In a walking robot's pelvis, this part holds one hip drive between the front and back frame plates.

Datum: the drive's axis and its mounting face; y runs fore and aft, x across.
- Drive: 120 mm case; six M6 threads on a 108 mm circle, the first 30° from x. Its bearing's outer ring, 96 mm across and 88 mm inside, stands 1.5 mm proud, centres the drive and must be clamped; the case stops 0.12 mm short of the mounting face, so that the plate bears on the ring. The output inside it is 84 mm across and turns.
- A link turns with the output, 9 mm above the mounting face; nothing may reach it.
- Frame plates: seats at y = ±62. Each has M5 clearance holes at x = ±36 and 4 mm dowel holes at x = ±16, all 4 mm above the mounting face. The dowels reach 6 mm past the seat.
- Load: 200 N·m about the axis and 200 N·m across it, reversing at each step.
- 120 a year.

The load reverses at every step and the room over the drive is 9 mm, so I use an 8 mm plate of 7075-T6, milled and painted. It is 124 mm long to fill the seats and 120 mm wide, which leaves 12 mm of metal beside the bearing's seat. The corners beyond the drive's screws are cut away.

The seat is 96.04 mm across and 1.5 mm deep. Behind it the hole narrows to 92 mm, so a 2 mm lip clamps the outer ring while the 84 mm output turns 4 mm clear. The M6 heads are sunk 6 mm and lie flush, on 2 mm of metal.

The edges at the two seats carry the M5 threads, 11 mm deep, and the reamed dowel holes. The axis torque puts 200 / 0.124 = 1.6 kN on each edge. Two 4 mm dowels take that at 64 MPa in shear. The torque across the axis is the harder load. About y it puts 100 N·m on each edge, and the dowels alone, 32 mm apart, would take 3.1 kN each, at 250 MPa. So the four M5 screws must share it by friction: tightened to 6 kN each, at a coefficient of 0.15, the two on an edge hold 0.9 kN each, 72 mm apart, or 65 N·m. The dowels take the other 35 N·m at 87 MPa. The axis torque loads the same dowels at right angles to this, so with both torques at their peak they see 108 MPa.

The model, in CadQuery:

```python
"""Hip plate."""

import cadquery as cq

SLIP = 0.04
PITCH = 0.8  # of the M5 threads
CLEAR, SINK = 6.6, 10.8  # M6 clearance and counterbore diameters
LEAD_IN = 0.4
PILOT_RISE = 1.5

PLATE = 8
BEARING = 96  # outside diameter
MOUNT = (6, 108, 6)  # thread, circle, count

FRAME_DOWEL = (4, 12)  # pins two plates of a frame together
PELVIS_HALF = 60
PELVIS_PLATE = 8
REBATE = 2
PELVIS_BOLTS = 36
PELVIS_DOWELS = 16

half = PELVIS_HALF + REBATE


def sink(x, profile):
    """A profile (radius, height) revolved about the axis of a hole in the +y edge."""
    return (
        cq.Workplane("XY", origin=(x, half, PLATE / 2))
        .polyline(profile)
        .close()
        .revolve(360, (0, 0, 0), (0, 1, 0))
    )


def tap(x, size, depth):
    """Blind threads, with the tap drill three pitches deeper."""
    core, floor = (size - PITCH) / 2, depth + 3 * PITCH
    return sink(x, [(0, 0), (0, -floor - 0.6 * core), (core, -floor), (core, -depth), (size / 2, -depth), (size / 2, 0)])


def ream(x, diameter, depth):
    """Blind fits, with the drill a little deeper."""
    r, core = diameter / 2, (round(diameter, 1) - 0.2) / 2
    return sink(x, [(0, 0), (0, -depth - 1 - 0.6 * core), (core, -depth - 1), (core, -depth), (r, -depth), (r, 0)])


plate = (
    cq.Workplane("XY")
    .polyline([(46, -half), (60, -32), (60, 32), (46, half), (-46, half), (-60, 32), (-60, -32), (-46, -half)])
    .close()
    .extrude(PLATE)
)
plate = plate.edges("|Z and (>Y or <Y)").fillet(2)
plate = plate.edges("|Z and (>X or <X)").fillet(10)

# the bearing's outer ring is the pilot
pilot = (BEARING + SLIP) / 2
bore = BEARING / 2 - 2
seat = (
    cq.Workplane("XZ")
    .polyline([
        (0, 0), (pilot + LEAD_IN, 0), (pilot, LEAD_IN), (pilot, PILOT_RISE),
        (bore, PILOT_RISE), (bore, PLATE), (0, PLATE),
    ])
    .close()
    .revolve(360, (0, 0, 0), (0, 1, 0))
)
plate = plate.cut(seat)

plate = (
    plate.faces(">Z")
    .workplane(origin=(0, 0, 0))
    .polarArray(MOUNT[1] / 2, 180 / MOUNT[2], 360, MOUNT[2])
    .cboreHole(CLEAR, SINK, MOUNT[0])
)

edge_holes = (
    tap(PELVIS_BOLTS, 5, 11)
    .union(ream(PELVIS_DOWELS, FRAME_DOWEL[0] - 0.02, FRAME_DOWEL[1] - PELVIS_PLATE + REBATE))
    .mirror("YZ", union=True)
    .mirror("XZ", union=True)
)

result = plate.cut(edge_holes)
```
